A soft sack, 700 long, bulges between the fingers of the jaw that holds it. Close those gaps on the sack's side.

There are seven fingers, 20 wide at 100 pitch, with flat faces and one M6 thread each, all at the same height. That row of threads is the datum. The bar that carries the fingers ends 98 above it. The tops of the tines, on which the sack lies, are 96 below.

When the jaw reaches under a sack, conveyor rollers 50 in diameter come up midway between the fingers, with their axes as high as the tine tops. They run right through below the part, which must not touch them. The sack leans on it with up to 350 N, spread out. Light weight matters; the air is dusty. Two per gripper, 600 a year.

The load is small: 350 N spread over the sheet, with only 80 free between fingers, bends 2 mm aluminium to a few MPa. So I take 2 mm 5052-H32, laser-cut flat and powder-coated. It weighs about 0.65 kg.

It is 680 long, nearly the sack's length, and 190 high. That fills the height from 3 below the bar to 1 above the tine tops, so little cloth can work in at either edge.

The rollers would strike the lower edge. Six half-round scallops, 56 across, are cut there midway between the fingers and clear the six rollers there by at least 3. Tongues at least 44 wide remain, each backed by its 20 finger.

The conveyor that brings the sack goes on past the end fingers, and at the same pitch its next rollers stand 350 from the sheet's middle. They reach in to 325, which is 15 inside the sheet's ends, and would strike plain lower corners. So both lower corners are cut away by the same 56 circle, centred on the line of the lower edge, 350 from the middle. That clears these rollers by 3 too, and leaves the end tongues 44 wide.

One row of seven 6.6 holes at mid-height holds the sheet. Above and below them it simply lies against the fingers, and the sack presses it there.

The model, in OpenSCAD:

```openscad
// Apron, drawn flat: Y points up, and the row of holes, which meets the fingers' threads, is at Y = -273. The face at Z = 0 lies against the fingers.

$fn = 96;

CLEAR = 6.6;  // M6
BAR_H = 40;
BAR_Z = -155;
FINGERS = 7;
FINGER_STEP = 100;
APRON_L = 680;
APRON_H = 190;
APRON_T = 2;
SCALLOP_D = 56;

FINGER_X = [for (k = [0 : FINGERS - 1]) FINGER_STEP * (k - floor(FINGERS / 2))];
APRON_Z = BAR_Z - BAR_H / 2 - 3 - APRON_H / 2;

module oblong(length, width, radius) {
    offset(r = radius)
        square([length - 2 * radius, width - 2 * radius], center = true);
}

// Scalloped between the fingers and at both lower corners, to pass over the conveyor's rollers.
module apron_face() {
    translate([0, APRON_Z])
        difference() {
            oblong(APRON_L, APRON_H, 6);
            for (x = FINGER_X)
                translate([x, 0])
                    circle(d = CLEAR);
            for (x = concat([FINGER_X[0] - FINGER_STEP], FINGER_X))
                translate([x + FINGER_STEP / 2, -APRON_H / 2])
                    circle(d = SCALLOP_D);
        }
}

linear_extrude(height = APRON_T)
    apron_face();
```
